Two rows of battery cells are clamped side by side. Between them two parts side by side tie the front clamping post to the rear abutment. This is the left one, and it also closes the gap between both on top.

- Datum, in mm: x from the middle, y back from the box's front, z up from its underside.
- Left row: its liner bears on x -9.
- Right sheet: flat, x 7.5 to 9, top at z 194.5. Above its openings, at z 174, it keeps 31 mm² of section.
- Post: 15 wide, y 87 to 117, between both sheets.
- Abutment: face at y 680.6, top at z 196.
- Floor: 1.5 thick, with slots for tabs 30 long at y 123.8 to 643.8, every 130.
- Load: swelling cells pull the pair lengthwise with 15 kN, of which 7.6 kN runs along the top.
- Four people carry the box, so mass counts.
- 3,000 a year.

The load is a straight pull, so thin sheet does, provided enough section is left above and below. I use 1.5 mm S355, laser-cut, with one fold.

Two windows, 231 and 279 mm long, run from z 40 to 174 and save 0.8 kg. The weak place is the strip above them. There the sheet keeps 31 mm², and the folded top, 18 mm wide, adds 13.5 mm² beside its slots. With the right sheet's 31 mm², and less 2 mm² for the round of the bend, that makes 73 mm²: 7,600 / 73 = 104 MPa on average. Without the fold it would be 123 MPa. The windows' corners, rounded to 8 mm, see more than the mean, which is why I prefer S355 to plain mild steel; the welded frame is still to be tested.

The fold lies on the right sheet's top edge and is welded to it, so the two work as one hollow beam. It starts 21 mm behind the front end. Its inner radius is 2.25 mm, as S355 bends less tightly than soft sheet. Five tabs locate the part in the floor and are welded from below.

CAD program (build123d, mm):

```python
"""Divider. The left sheet, with the slotted top folded over toward the right one.

x = 0 is its left face, at x -9 in the box; y = 0 is the bay's front, at y 87; z is the box's own."""

from build123d import *

SIDES = (-1, 1)
THIN = 1.5
SOFT_BEND, HARD_BEND = 1, 1.5  # inner radius in thicknesses: mild steel and copper, S355
RELIEF = 1.5
CELL_T = 71.7
CELLS = 8
END_LINER = 3
PAD_GAP = 2
CELL_PITCH = CELL_T + PAD_GAP
ROW_L = CELLS * CELL_PITCH - PAD_GAP
BAY_L = ROW_L + 2 * END_LINER
FRAME_TOP, DIVIDER_W = 196, 18
WINDOW_Z, DIVIDER_SILL = (22, 174), 40
DIVIDER_WINDOWS, DIVIDER_NOTCH, WINDOW_R = ((31, 262), (294, 573)), 21, 8  # from the bay's front
TAB_L = 30
TABS = [BAY_L / 2 + 130 * k for k in range(-2, 3)]
DIVIDER_SLOT, DIVIDER_SLOTS = (26, 9), [53 + 39 * k for k in range(14)]


def bent(plane, corners, t, skin=0, bend=SOFT_BEND):
    """Section of sheet t thick along a middle line, bent square at each corner; skin thickens both faces."""
    points = [Vector(corner) for corner in corners]
    ways = [(b - a).normalized() for a, b in zip(points, points[1:])]
    lefts = [Vector(), *[Vector(-way.Y, way.X) * (t / 2 + skin) for way in ways], Vector()]
    faces = {side: [p + (a + b) * side for p, a, b in zip(points, lefts, lefts[1:])] for side in SIDES}
    with BuildSketch(plane) as section:
        Polygon(*faces[-1], *reversed(faces[1]), align=None)
        for side, face in faces.items():
            for corner, before, after in zip(face[1:], ways, ways[1:]):
                inner = before.cross(after).Z * side > 0
                fillet(section.vertices().sort_by_distance(corner)[0], bend * t - skin if inner else (bend + 1) * t + skin)
    return section.sketch


def patch(u0, u1, v0, v1, r=0):
    """A rectangle between two pairs of bounds."""
    with BuildSketch() as outline:
        with Locations(((u0 + u1) / 2, (v0 + v1) / 2)):
            Rectangle(abs(u1 - u0), abs(v1 - v0))
        if r:
            fillet(outline.vertices(), r)
    return outline.sketch


def make_divider_cheek():
    """One face of the divider, from x = 0; y counts from the bay's front. Its tabs locate it in the floor."""
    with BuildPart() as cheek:
        with BuildSketch(Plane.YZ):
            add(patch(0, BAY_L, THIN, FRAME_TOP - THIN))
            for span in DIVIDER_WINDOWS:
                add(patch(*span, DIVIDER_SILL, WINDOW_Z[1], WINDOW_R), mode=Mode.SUBTRACT)
            with Locations(*[(y, THIN / 2) for y in TABS]):
                Rectangle(TAB_L, THIN)
        extrude(amount=THIN)
    return cheek.part


m, flat = THIN / 2, (DIVIDER_W + (HARD_BEND + 1) * THIN) / 2
with BuildPart() as divider:
    add(make_divider_cheek())
    with BuildSketch(Plane.YZ):
        add(patch(DIVIDER_NOTCH - RELIEF, BAY_L, FRAME_TOP - 3 * THIN, FRAME_TOP))
    extrude(amount=THIN, mode=Mode.SUBTRACT)
    rail = [(m, FRAME_TOP - 4 * THIN), (m, FRAME_TOP - m), (DIVIDER_W, FRAME_TOP - m)]
    extrude(bent(Plane.XZ.offset(-DIVIDER_NOTCH), rail, THIN, bend=HARD_BEND), BAY_L - DIVIDER_NOTCH, dir=(0, 1, 0))
    with BuildSketch(Plane.XY.offset(FRAME_TOP)):
        with Locations(*[(flat, y) for y in DIVIDER_SLOTS]):  # in the middle of the flat, clear of the bend
            SlotOverall(*DIVIDER_SLOT, rotation=90)
    extrude(amount=-THIN, mode=Mode.SUBTRACT)

result = divider.part
```
